- Joins one landing leg to the floor plate of a 26 kg drone.
- Datum: the point where the leg's axis meets the plate's underside.
- The leg is a tube of 20 mm outside and 17 mm inside, cut to suit. It leans 20° outward from plumb.
- Two M5 studs, screwed down from above, stick out 8 mm below the plate, square to it, 22 mm ahead of and 22 mm behind the datum.
- Hard landing: 3 g on two of the four legs, so about 390 N upward on this one. In flight the gear, with a spray lance and hose hung from it, pulls on this one with up to about 100 N.
- The leg must come off for replacement.
- Wet, outdoors. Yearly need: 240.

The plate is level and the leg leans, so the socket makes the angle: its top face is cut 20° off square to its bore. It is milled from 6061-T6, with barrel and flange in one setting and the slanted face in tilted jaws.

The flange is 62 mm long and 30 mm wide and reaches over both studs. Its threads run square to the slanted face, and at the studs the metal is 12.8 mm deep, more than the 8 mm that stick out.

The barrel is 28 mm outside with a 20.2 mm bore, so the tube slides in by hand and 3.9 mm of wall remains. The bore is 38 mm deep and has a floor. In a hard landing the tube's end pushes on that floor with 390 × cos 20° = 366 N over 87 mm², about 4 MPa. The M4 cross bolt, 34 mm down the axis, therefore only has to hold the 100 N pull in flight, and it undoes for a new leg.

The model, in CadQuery:

```python
"""Leg socket. Its z runs up the leg; the slanted face lies on the floor plate."""

import cadquery as cq

EDGE = 0.5  # lead-in chamfers
CLEARANCE = {3: 3.4, 4: 4.5, 5: 5.5, 6: 6.6}
LEG_D = 20
LEG_SPLAY = 20
SOCKET_FLANGE, SOCKET_SEAT, SOCKET_END, SOCKET_D, SOCKET_BOLT, SOCKET_STUD = (30, 62), 12, 50, 28, 34, 22
SOCKET_BORE = LEG_D + 0.2
SIDES = (1, -1)

slant = cq.Plane(cq.Location((0, 0, 0), (0, 1, 0), LEG_SPLAY))

flange = (
    cq.Workplane("XY", origin=(0, 0, -SOCKET_SEAT))
    .slot2D(SOCKET_FLANGE[1], SOCKET_FLANGE[0], 90)
    .extrude(2 * SOCKET_SEAT)
    .cut(cq.Workplane(slant).rect(100, 100).extrude(3 * SOCKET_SEAT))
)

sleeve = (
    cq.Workplane("XY", origin=(0, 0, -SOCKET_END))
    .circle(SOCKET_D / 2)
    .circle(SOCKET_BORE / 2)
    .extrude(SOCKET_END - SOCKET_SEAT)
    .faces("<Z")
    .edges()
    .chamfer(EDGE)
)

bolt_hole = (
    cq.Workplane("XZ", origin=(0, 0, -SOCKET_BOLT))
    .circle(CLEARANCE[4] / 2)
    .extrude(50, both=True)
)

stud_holes = (
    cq.Workplane(slant)
    .pushPoints([(0, end * SOCKET_STUD) for end in SIDES])
    .circle(5 / 2)
    .extrude(1.5 * SOCKET_SEAT, both=True)
)

result = flange.union(sleeve).cut(bolt_hole).cut(stud_holes)
```
